A camera head on a rover's mast turns about an upright spindle, and this part joins the head's horizontal tube, 108 mm in diameter, to the two bearings on that spindle. Below the tube's axis, the bearings, 20 × 32 × 7 mm, have their lower faces at 73 and 113 mm, the spindle has a 44 mm foot from 152 mm down, and the mast's top is at 158 mm; four screws 32 mm long must go up into a carrier inside the tube, 20.5 mm from the spindle's axis both ways, and two 4 mm dowels at (10, 24) and (-10, -24) mm set the carrier's gears. The head turns 160° each way, the spindle carries a 6 mm stop pin at 121 mm that reaches 22.5 mm from its axis, the pan drive gives up to 3.5 N m, a person may lean on the tube's end with 100 N at 270 mm, sand must stay out, and one is needed a year.

The piece needs a saddle for the tube, two bearing seats and room for four long screws at the corners. A 56 mm square bar of 6061-T6 holds all of these; a round one would have to be wider to cover the screws.

The bearings are 40 mm apart. A person's push of 27 N m on the head's end then loads each with about 675 N. A 28 mm bore between them leaves shoulders for both outer rings.

The bottom reaches to 1 mm above the mast, and its 46 mm bore surrounds the spindle's 44 mm foot. That narrow step turns thrown sand aside, but its gap is 1 mm wide and finer grains pass it. Both bearings must therefore be sealed ones, 6804-2RS.

The screw heads sink 87 mm into the corners from below, so that 32 mm screws reach the carrier. An M5 set screw through the side wall meets the spindle's stop pin and protects the cables from being wound up. The part is finished in gold like the tube above it.

CAD program (CadQuery, mm):

```python
"""Head sleeve."""

import math
import cadquery as cq

SIDES = (-1, 1)
CLEAR = {3: 3.4, 4: 4.5, 5: 5.5, 6: 6.6, 8: 9}  # ISO 273
DRILL_POINT, LEAD = 140, 0.5  # LEAD: chamfer at the mouth of the lower bearing's seat
PRESS = 0.02
HEAD_Z = 1603
HEAD_D = 108
HEAD_L = 540
SLEEVE_W, SLEEVE_Z, SLEEVE_SCREW, SLEEVE_SEAT_Z = 56, 1446, 20.5, 1533
SLEEVE_DOWEL = (10, 24)
PAN_BEARING = (20, 32, 7)
PAN_BEARING_Z = (1490, 1530)
SPINDLE_FOOT = 44
PAN_STOP_Z = 1482  # a stop past the range guards the cables

SLEEVE_SCREWS = [(x, y) for x in (-SLEEVE_SCREW, SLEEVE_SCREW) for y in (-SLEEVE_SCREW, SLEEVE_SCREW)]
SLEEVE_DOWELS, DOWEL_FOOT = [(s * SLEEVE_DOWEL[0], s * SLEEVE_DOWEL[1]) for s in SIDES], -62  # they set the pan gears' centres

low, (lower, upper), d = SLEEVE_Z - HEAD_Z, (z - HEAD_Z for z in PAN_BEARING_Z), PAN_BEARING[1] - PRESS

saddle = cq.Workplane("XZ").circle(HEAD_D / 2).extrude(HEAD_L / 2, both=True)

# spindle foot, lower bearing's seat with its lead-in, shoulder, upper bearing's seat
bore = (
    cq.Workplane("XZ")
    .polyline([
        (0, low),
        (SPINDLE_FOOT / 2 + 1, low),
        (SPINDLE_FOOT / 2 + 1, lower - 2),
        (d / 2 + LEAD, lower - 2),
        (d / 2, lower - 2 + LEAD),
        (d / 2, lower + PAN_BEARING[2]),
        (PAN_BEARING[1] / 2 - 2, lower + PAN_BEARING[2]),
        (PAN_BEARING[1] / 2 - 2, upper),
        (d / 2, upper),
        (d / 2, 0),
        (0, 0),
    ])
    .close()
    .revolve(360, (0, 0), (0, 1))
)

screw_heads = (
    cq.Workplane("XY", origin=(0, 0, low))
    .pushPoints(SLEEVE_SCREWS)
    .circle(8.5 / 2)
    .extrude(SLEEVE_SEAT_Z - SLEEVE_Z)
)
screws = cq.Workplane("XY").pushPoints(SLEEVE_SCREWS).circle(CLEAR[4] / 2).extrude(low)

dowel = (
    cq.Workplane("XZ")
    .polyline([
        (0, 0),
        (2, 0),
        (2, DOWEL_FOOT),
        (0, DOWEL_FOOT - 2 / math.tan(math.radians(DRILL_POINT / 2))),
    ])
    .close()
    .revolve(360, (0, 0), (0, 1))
)

pan_stop = (
    cq.Workplane("YZ", origin=(SLEEVE_W / 2, 0, PAN_STOP_Z - HEAD_Z))
    .circle(5 / 2)
    .extrude(-10)
)

sleeve = (
    cq.Workplane("XY", origin=(0, 0, low))
    .rect(SLEEVE_W, SLEEVE_W)
    .extrude(-low - HEAD_D / 2 + 6)
    .edges("|Z")
    .fillet(4)
    .cut(saddle)
    .cut(bore)
    .cut(screw_heads)
    .cut(screws)
)
for x, y in SLEEVE_DOWELS:
    sleeve = sleeve.cut(dowel.translate((x, y, 0)))
sleeve = sleeve.cut(pan_stop)

result = sleeve
```
